Hold a 22 g electron multiplier and its 15 g sheet cover upright on the end flange of a vacuum probe, and earth the multiplier's tail. Measured from the flange floor and the multiplier's own axis, two M3 threads face sideways at heights of 54.5 and 64.5 mm, behind the cover's outer face 5.26 mm to one side, and two M3 threads in the floor lie 2.5 and 8.5 mm to the other side. At right angles to that line, an earthed 12.7 mm tube comes within 5.15 mm of the axis. The probe may hang horizontally, which puts the weight across the support, centred about 94 mm up for the multiplier and 81 mm for the cover; parts are baked at 200 °C in high vacuum, and 300 probes are made a year.

Threads in an upright plane and in the floor ask for an angle. It is laser-cut from 1.52 mm 304L sheet and bent once, which needs no tool of its own. Steel screwed to the flange also makes the earth connection.

The strip is 9 mm wide, which leaves 0.65 mm to the tube beside it. Hanging horizontally, multiplier and cover put 0.22 × 94 + 0.15 × 81 = 33 N mm on the foot. Beside its first hole the section modulus is 5.6 × 1.52² / 6 = 2.2 mm³, so that is 15 MPa, small for 304L.

The upright is 69 mm high and ends 4.5 mm above its top hole. The foot runs back under the multiplier to reach both floor threads; two screws in each leg keep it from turning. The inner bend radius is 1.6 mm, and the nearest screw head sits 3.4 mm clear of the bend. All four holes are 3.4 mm.

The model, in FreeCAD:

```python
"""Bracket."""

import math
import FreeCAD as App
import Part
from FreeCAD import Vector

M3_CLEAR = 3.4
POST_L = 137
MULTIPLIER_W = 9
MULTIPLIER_T = 8
MULTIPLIER_H = 90
MULTIPLIER_RISE = 1.5
MULTIPLIER_SCREWS = (6, 16)
MULTIPLIER_PAD_T = 0.8
COVER_T = 0.46
BRACKET_T = 1.52
BRACKET_BEND = 1.6
BRACKET_TOE = 12
BRACKET_SCREW_YS = (2.5, 8.5)
BRACKET_END = 4.5
MULTIPLIER_Z = POST_L + MULTIPLIER_RISE - MULTIPLIER_H
PAD_Y = MULTIPLIER_T / 2 + MULTIPLIER_PAD_T
BRACKET_Y = PAD_Y + COVER_T
BRACKET_SCREW_ZS = [MULTIPLIER_Z + z for z in MULTIPLIER_SCREWS]
BRACKET_H = BRACKET_SCREW_ZS[-1] + BRACKET_END

face = -BRACKET_Y
back = face - BRACKET_T

# Both bends share one centre
bend_y = face + BRACKET_BEND
bend_z = BRACKET_T + BRACKET_BEND


def at(y, z):
    """A point of the side profile."""
    return Vector(-MULTIPLIER_W / 2, y, z)


def bend(r):
    """A quarter bend, from the toe up to the upright."""
    d = r / math.sqrt(2)
    return Part.Arc(at(bend_y, bend_z - r), at(bend_y - d, bend_z - d), at(bend_y - r, bend_z)).toShape()


toe = Part.makePolygon([at(bend_y, 0), at(BRACKET_TOE, 0), at(BRACKET_TOE, BRACKET_T), at(bend_y, BRACKET_T)])
upright = Part.makePolygon([at(face, bend_z), at(face, BRACKET_H), at(back, BRACKET_H), at(back, bend_z)])
side = Part.Wire(toe.Edges + [bend(BRACKET_BEND)] + upright.Edges + [bend(BRACKET_BEND + BRACKET_T)])
bracket = Part.Face(side).extrude(Vector(MULTIPLIER_W, 0, 0))

holes = [Part.makeCylinder(M3_CLEAR / 2, BRACKET_T + 2, Vector(0, y, -1)) for y in BRACKET_SCREW_YS]
holes += [Part.makeCylinder(M3_CLEAR / 2, BRACKET_T + 2, Vector(0, back - 1, z), Vector(0, 1, 0)) for z in BRACKET_SCREW_ZS]

result = bracket.cut(holes)
Part.show(result)
```
